Leading end of a stacker's fork, the first thing to enter a pallet.

- Datum: fork's heel, middle and top face.
- The fork is a channel, 180 mm wide and 58 deep in 6 mm sheet. Its side flanges end 960 mm from the heel; its top plate runs on, narrowing, to close the end from above. The whole fork may be 1,130 mm long.
- The pallet's opening reaches 105 mm outward and 177.5 mm inward from the fork's middle. The truck may arrive 20 mm off.
- An M12 photoelectric sensor looks forward from the tip, 19 mm below the top; its lead comes from behind, inside the fork.
- Load: 7.4 kN spread along the fork, so about 1.1 kN on these last 170 mm, plus knocks against pallets.
- 300 a year.

Full width leaves only 15 mm beside the outer runner, less than the 20 mm error, so the tip must steer itself in. The nose narrows from 180 mm to a blunt end drawn on 116 mm, with corners of R54. That gives 47 mm at the tip.

One strip of 6 mm S355, the same as the fork's sheet, is laser-cut flat, rolled round the tip and welded to the flanges and round the top plate. A single strip leaves no seam at the front, where knocks land. The R54 corners leave a flat of about 26 mm, enough for the sensor's 12 mm hole.

The strip is 58 mm deep at the flanges and rises to 34 at the tip, which gives height to enter. At its root 1.1 kN x 85 mm on two walls of 6 x 58 gives 14 MPa. Tumbling takes off the burrs before welding.

CAD program (build123d, mm):

```python
"""Fork nose."""

import math
from functools import cache
from build123d import *

FORK_W = 180
FORK_L = 1130
FORK_H = 58
FORK_T = 6
TAPER_L, TIP_HALF, TIP_R, TIP_H = 170, 58, 54, 34
TIP_SENSOR_Z = -19
CUT = Mode.SUBTRACT


def sin(degrees):
    return math.sin(math.radians(degrees))


def tan(degrees):
    return math.tan(math.radians(degrees))


def flipped(points):
    """The same corners on the other side of x = 0, in reverse order."""
    return [(-p[0], *p[1:]) for p in reversed(points)]


def outline(*corners):
    """A face through corners (x, y) or (x, y, radius)."""
    points, runs = [Vector(*c[:2]) for c in corners], []
    for k, (p, corner) in enumerate(zip(points, corners)):
        if len(corner) == 2:
            runs.append([p])
            continue
        a, b = (points[k - 1] - p).normalized(), (points[(k + 1) % len(points)] - p).normalized()
        half, r = a.get_angle(b) / 2, corner[2]
        runs.append([p + a * (r / tan(half)), p + (a + b).normalized() * (r / sin(half) - r), p + b * (r / tan(half))])
    edges = []
    for run, following in zip(runs, runs[1:] + runs[:1]):
        edges += [Edge.make_three_point_arc(*run)] if len(run) == 3 else []
        edges.append(Edge.make_line(run[-1], following[0]))
    face = Face(Wire(edges))
    return face if face.normal_at().Z > 0 else -face


def shifted(path, by):
    """An open path of corners, moved sideways to its left."""
    points = [Vector(*c[:2]) for c in path]
    ways = [(b - a).normalized() for a, b in zip(points, points[1:])]
    out = []
    for p, corner, a, b in zip(points, path, ways[:1] + ways, ways + ways[-1:]):
        q = p + Vector(-a.Y - b.Y, a.X + b.X) * (by / (1 + a.dot(b)))
        out.append((q.X, q.Y, *(r - by * math.copysign(1, a.cross(b).Z) for r in corner[2:])))
    return out


def strip(path, t):
    """The section of bent sheet that lies to the left of a path."""
    return outline(*path, *reversed(shifted(path, t)))


def disc(d, z0, z1, at=((0, 0),), mode=Mode.ADD, on=Plane.XY):
    """Cylinders from z0 to z1."""
    with Locations(*[Location(on) * Pos(x, y, (z0 + z1) / 2) for x, y in at]):
        Cylinder(d / 2, abs(z1 - z0), mode=mode)


def bore(d, z0, z1, at=((0, 0),), on=Plane.XY):
    disc(d, z0, z1, at, CUT, on)


def fork_tip():
    """Plan of the tapered tip, from the end of the flanges round to the other side."""
    right = [(FORK_W / 2, FORK_L - TAPER_L), (TIP_HALF, FORK_L, TIP_R)]
    return [*right, *flipped(right)]


@cache
def make_fork_nose():
    straight = FORK_L - TAPER_L
    with BuildPart() as nose:
        extrude(strip([(x, y + 1.5 * (len(r) == 0), *r) for x, y, *r in fork_tip()], FORK_T), -FORK_H)
        extrude(Plane.YZ * outline((straight, -FORK_H - 1), (FORK_L + 1, -FORK_H - 1), (FORK_L + 1, -TIP_H), (FORK_L - 70, -TIP_H), (straight + 12, -FORK_H)), FORK_W, both=True, mode=CUT)
        bore(12, -FORK_L - 1, -FORK_L + FORK_T + 1, [(0, TIP_SENSOR_Z)], Plane.XZ)
    return nose.part


result = make_fork_nose()
```
